Please design the innermost shaft of the robot's forearm, which drives the tool's rotation: 1 N m at peak and up to 5,600 rpm.

It runs inside another turning tube with a 12 mm bore, from 5 to 626 mm ahead of the motor's face, our datum. The motor has a splined hollow shaft, 19 deep behind that face: 12 teeth, module 0.5, 25°, for a 7 mm shaft. In front, a 607 bearing (bore 7, 6 wide) begins at 626.7. After it and a 0.5 mm shim comes a pulley with a 7 mm bore and a 2 mm keyway, from 633.2 to 651.2; its M4 set screw stands at 647.2, a quarter turn from the keyway. A small bearing, MR117 (7 x 11 x 3), is available to steady the shaft inside the tube. The shaft is fitted from the motor's end. 1,500 a year.

Whirl decides this shaft. An 8 mm bar held only at its ends would whirl near 2,400 rpm, less than half its working speed. With the MR117 at its middle, each span stays above 8,000.

That bearing has to slide on from behind. So the rear half is ground to 6.98, up to a step at 310 mm, where the bearing is bonded. Ahead of the step the bar keeps its 8 mm, for stiffness. The front end is turned to 7 for bearing and pulley, with a keyseat and a flat for a set screw.

The stock is bright 42CrMo4 bar, 668 mm long when finished. The spline is hobbed, and a neck of 4.6 mm, just under the tooth roots, lets the hob run out. It is the weakest section: 1 N m gives 52 MPa of shear there.

The part in CadQuery (millimetres):

```python
"""A6 shaft, along z. z = 0 is the elbow's axis; the motor's face, the brief's datum, lies at z = -150."""

import math
import cadquery as cq

ARM_LENGTH = 600
SLIP = 0.02  # the play of a bearing ring that floats
BEARINGS = {  # bore, outside, width, inner ring's outside
    "MR117": (7, 11, 3, 8.2), 607: (7, 19, 6, 10.6),
}


def polar(radius, angle, centre=(0, 0)):
    return centre[0] + radius * math.cos(math.radians(angle)), centre[1] + radius * math.sin(math.radians(angle))


class Teeth:
    """Hobbed teeth, one of them on the x axis."""

    def __init__(self, number, module, tip, angle, backlash):
        self.number = number
        self.module = module
        self.tip = tip  # radius
        self.angle = angle
        self.backlash = backlash

    @property
    def shift(self):
        return self.tip / self.module - self.number / 2 - 1

    def flank(self, r, side):
        slope = math.radians(self.angle)
        roll = math.acos(min(self.module * self.number / 2 * math.cos(slope) / r, 1))
        half = (math.pi / 2 + 2 * self.shift * math.tan(slope) - self.backlash / self.module) / self.number + math.tan(slope) - slope - math.tan(roll) + roll
        return polar(r, side * (180 / self.number - math.degrees(half)))

    def gap(self, start, end):
        """A space between two teeth, centred on the x axis; each flank is drawn as an arc"""
        left, right = ([self.flank(self.tip - depth * self.module, side) for depth in (2.25, 1.3, 0)] for side in (1, -1))
        return (
            cq.Workplane("XY", origin=(0, 0, start))
            .moveTo(*left[0])
            .threePointArc(left[1], left[2])
            .threePointArc((self.tip + self.module, 0), right[2])
            .threePointArc(right[1], right[0])
            .close()
            .extrude(end - start)
        )


KEY, KEYSEAT = (8, 2), 1.2  # DIN 6885 A, 2 x 2 x 8; its depth in the shaft
FLAT_DEPTH, FLAT_LENGTH = 0.5, 6


class Hub:
    """The place of a hub on a shaft: a key drives it, and a set screw on a flat holds it along the shaft."""

    def __init__(self, key, flat):
        self.key = key
        self.flat = flat


ARM_REAR = -130
PLATE = 12  # the motor plate on the arm's rear end; the adapter lies between it and the motor
PLATE_BACK = ARM_REAR - PLATE
ADAPTER = 8
BELT_PITCH = 3
BELT_BACK = 0.8
PITCH_LINE = 0.2
BELT_PLANE, IDLER_R, A5_BELT, A6_BELT = 64, 13, 501, 450  # the shortest quarter twist is 8.5 widths long


class Pulley:
    """Teeth from z = 0 to its width, then a hub."""

    def __init__(self, teeth, bore, width, hub):
        self.teeth = teeth
        self.bore = bore
        self.width = width
        self.hub = hub  # diameter, length

    @property
    def length(self):
        return self.width + self.hub[1]

    def seat(self, start=0):
        return Hub(start + self.width - 1, start + self.width + 5)


WRIST_PULLEY = Pulley(36, 8, 8, (10.4, 2))
A5_FRONT_PULLEY = Pulley(36, 17, 9, (28, 16))
A6_FRONT_PULLEY = Pulley(36, 7, 9, (20, 9))


def belt_span(length):
    """From the idlers to the A5 line, for a belt of this pitch length."""
    wrap = WRIST_PULLEY.teeth * BELT_PITCH + math.pi * (IDLER_R + BELT_BACK / 2 - PITCH_LINE)
    return round((length - wrap) / 2 - (BELT_PLANE - IDLER_R), 1)


A5_FRONT_PULLEY_X, A6_FRONT_PULLEY_X = (ARM_LENGTH - belt_span(belt) - IDLER_R - A5_FRONT_PULLEY.width / 2 for belt in (A5_BELT, A6_BELT))
A6_BEARING_X, STEADY_X = A5_FRONT_PULLEY_X + A5_FRONT_PULLEY.length - BEARINGS[607][2], 160
A6_BAR, A6_REAR = 8, BEARINGS["MR117"][0] - SLIP  # the middle bearing is slid up to the step between them, and bonded there with retaining compound
A6_SPLINE, A6_SPLINE_ENDS = Teeth(12, 0.5, A6_REAR / 2, 25, 0), (PLATE_BACK - ADAPTER - 17, PLATE_BACK - ADAPTER + 1)
A6_NECK = (4.6, A6_SPLINE_ENDS[1] + 8)  # lets the hob run out: diameter, front end
A6_FRONT = A6_FRONT_PULLEY_X + A6_FRONT_PULLEY.length
A6_SHAFT = [  # diameter, z
    (0, A6_SPLINE_ENDS[0]), (A6_REAR, A6_SPLINE_ENDS[0]), (A6_REAR, A6_SPLINE_ENDS[1]),
    (A6_NECK[0], A6_SPLINE_ENDS[1]), A6_NECK, (A6_REAR, A6_NECK[1]), (A6_REAR, STEADY_X),
    (A6_BAR, STEADY_X), (A6_BAR, A6_BEARING_X),
    (A6_FRONT_PULLEY.bore, A6_BEARING_X), (A6_FRONT_PULLEY.bore, A6_FRONT), (0, A6_FRONT),
]

shaft = (
    cq.Workplane("XZ")
    .polyline([(d / 2, z) for d, z in A6_SHAFT])
    .close()
    .revolve(360, (0, 0, 0), (0, 1, 0))
    .faces("<Z or >Z")
    .edges()
    .chamfer(0.5)
)

journal, hub = A6_FRONT_PULLEY.bore, A6_FRONT_PULLEY.seat(A6_FRONT_PULLEY_X)
keyseat = cq.Workplane("YZ", origin=(journal / 2 - KEYSEAT, 0, hub.key)).slot2D(*KEY, 90).extrude(journal)
flat = (
    cq.Workplane("XY")
    .box(2 * journal, journal, FLAT_LENGTH, centered=(True, False, True))
    .translate((0, journal / 2 - FLAT_DEPTH, hub.flat))
)
shaft = shaft.cut(keyseat).cut(flat)

gap = A6_SPLINE.gap(*A6_SPLINE_ENDS)
for k in range(A6_SPLINE.number):
    shaft = shaft.cut(gap.rotate((0, 0, 0), (0, 0, 1), (k + 0.5) * 360 / A6_SPLINE.number))

result = shaft
```
